One part for both axes of a gantry; 40 a year. It links a ball nut to whatever the axis moves, past a fixed cover.

Datum: carriage middle; x along the screw, y across, z from the module's back.

- Module walls: inner faces at y = ±31, tops at z = 44. Cover: y = ±32, z = 56 to 58.
- Screw axis at z = 38. Nut: 28 mm body, 34 long, flange with four M4 at y = ±16.5, z = 29.5 and 46.5.
- On one axis, two guide blocks with tops at z = 22, M4 at x = ±17.5 and ±37.5, y = ±22.5.
- Load's face at z = 62: M5 at y = ±38, x = ±14 on one axis and ±42 on the other, with 4 mm dowels at x = 0.
- End blow: 3.9 kN from a ring buffer, 17 x 28 mm, about the screw.

The load sits outside a cover that never moves, so the section has to wrap round it. A 59 mm core runs between the walls. Arms pass over the walls and under the cover with 2 mm each way, and wings rise beside the cover to z = 62, with 1 mm of gap.

I mill it from aluminium 6061. At 40 a year that needs no tooling, and one clamping can cut the nut's bore and its flange face true to each other.

The arms are 8 mm thick and 110 mm long, so the 3.9 kN blow shears them at 3900 / (2 x 8 x 110) = 2.2 MPa. Only 2 mm of metal remains above and below the 28 mm nut bore, and the solid flanks beside it carry the thrust. Past the nut the bore narrows to 18 mm, which leaves a face for the buffer.

Both sets of M5 threads are in every piece, and so are the holes for the guide block screws, sunk to z = 30. One drawing then serves both axes.

The model, in CadQuery:

```python
"""Carriage. Its arms pass under the cover, and its wings rise on both sides of it."""

import math
import cadquery as cq


def grid(first, second):
    return [(a, b) for a in first for b in second]


def both(*sizes):
    return [side * size for size in sizes for side in SIDES]


def span(half, middle=0):
    return middle - half, middle + half


SIDES = (-1, 1)
PITCH = {4: 0.7}
CORE = {4: 3.3}
CLEAR = {4: 4.5}
COUNTERBORE = {4: 8}
DRILL_POINT = 118
LEAD_IN = 0.5
MODULE_HALF = 43
MODULE_ROOM = 31
SCREW_H = 38
NUT_D = 28
COVER_HALF = 32
CARRIAGE_L, ARM_H, WING_H, WING_Y = 110, (46, 54), 62, 38
GUIDE_BLOCK_H = 22
GUIDE_BLOCK_XS = both(27.5)
GUIDE_BLOCK_HOLES = grid(both(10), both(22.5))
CARRIAGE_SCREWS, CARRIAGE_SEAT = [(at + x, y) for at in GUIDE_BLOCK_XS for x, y in GUIDE_BLOCK_HOLES], 30
WING_NEAR, WING_FAR = 14, 42
NUT_SCREWS = grid(both(16.5), span(8.5, SCREW_H))


def tap(size, depth):
    """Blind thread along x: the core hole runs three pitches further and ends in the drill's point."""
    drilled = depth + 3 * PITCH[size]
    core_r = CORE[size] / 2
    point = core_r / math.tan(math.radians(DRILL_POINT / 2))
    return (
        cq.Workplane("XY")
        .polyline([
            (0, 0),
            (0, size / 2),
            (depth, size / 2),
            (depth, core_r),
            (drilled, core_r),
            (drilled + point, 0),
        ])
        .close()
        .revolve(360, (0, 0, 0), (1, 0, 0))
    )


def mirrored(half):
    """The right half of an outline, closed by its mirror image."""
    return [*half, *((-u, v) for u, v in reversed(half))]


end, core, wing = -CARRIAGE_L / 2, MODULE_ROOM - 1.5, COVER_HALF + 1
end_face = cq.Workplane(cq.Plane(origin=(end, 0, 0), xDir=(0, -1, 0), normal=(-1, 0, 0)))
arm_top = cq.Workplane("XY", origin=(0, 0, ARM_H[1]))
wing_top = cq.Workplane("XY", origin=(0, 0, WING_H))

part = (
    cq.Workplane("YZ", origin=(end, 0, 0))
    .polyline(mirrored([
        (core, GUIDE_BLOCK_H),
        (core, ARM_H[0]),
        (MODULE_HALF, ARM_H[0]),
        (MODULE_HALF, WING_H),
        (wing, WING_H),
        (wing, ARM_H[1]),
    ]))
    .close()
    .extrude(CARRIAGE_L)
)

part = (
    part.copyWorkplane(end_face)
    .pushPoints([(0, SCREW_H)])
    .cboreHole(18, NUT_D, 36)
    .faces("<X")
    .edges("%CIRCLE")
    .chamfer(LEAD_IN)
)

nut_thread = tap(4, 7.5)
for y, z in NUT_SCREWS:
    part = part.cut(nut_thread.translate((end, y, z)))

part = (
    part.copyWorkplane(arm_top)
    .pushPoints(CARRIAGE_SCREWS)
    .cboreHole(CLEAR[4], COUNTERBORE[4], ARM_H[1] - CARRIAGE_SEAT)
    .copyWorkplane(wing_top)
    .pushPoints(grid(both(WING_NEAR, WING_FAR), both(WING_Y)))
    .hole(5)
    .copyWorkplane(wing_top)
    .pushPoints([(0, y) for y in both(WING_Y)])
    .hole(4)  # reamed for dowels
)

result = part
```
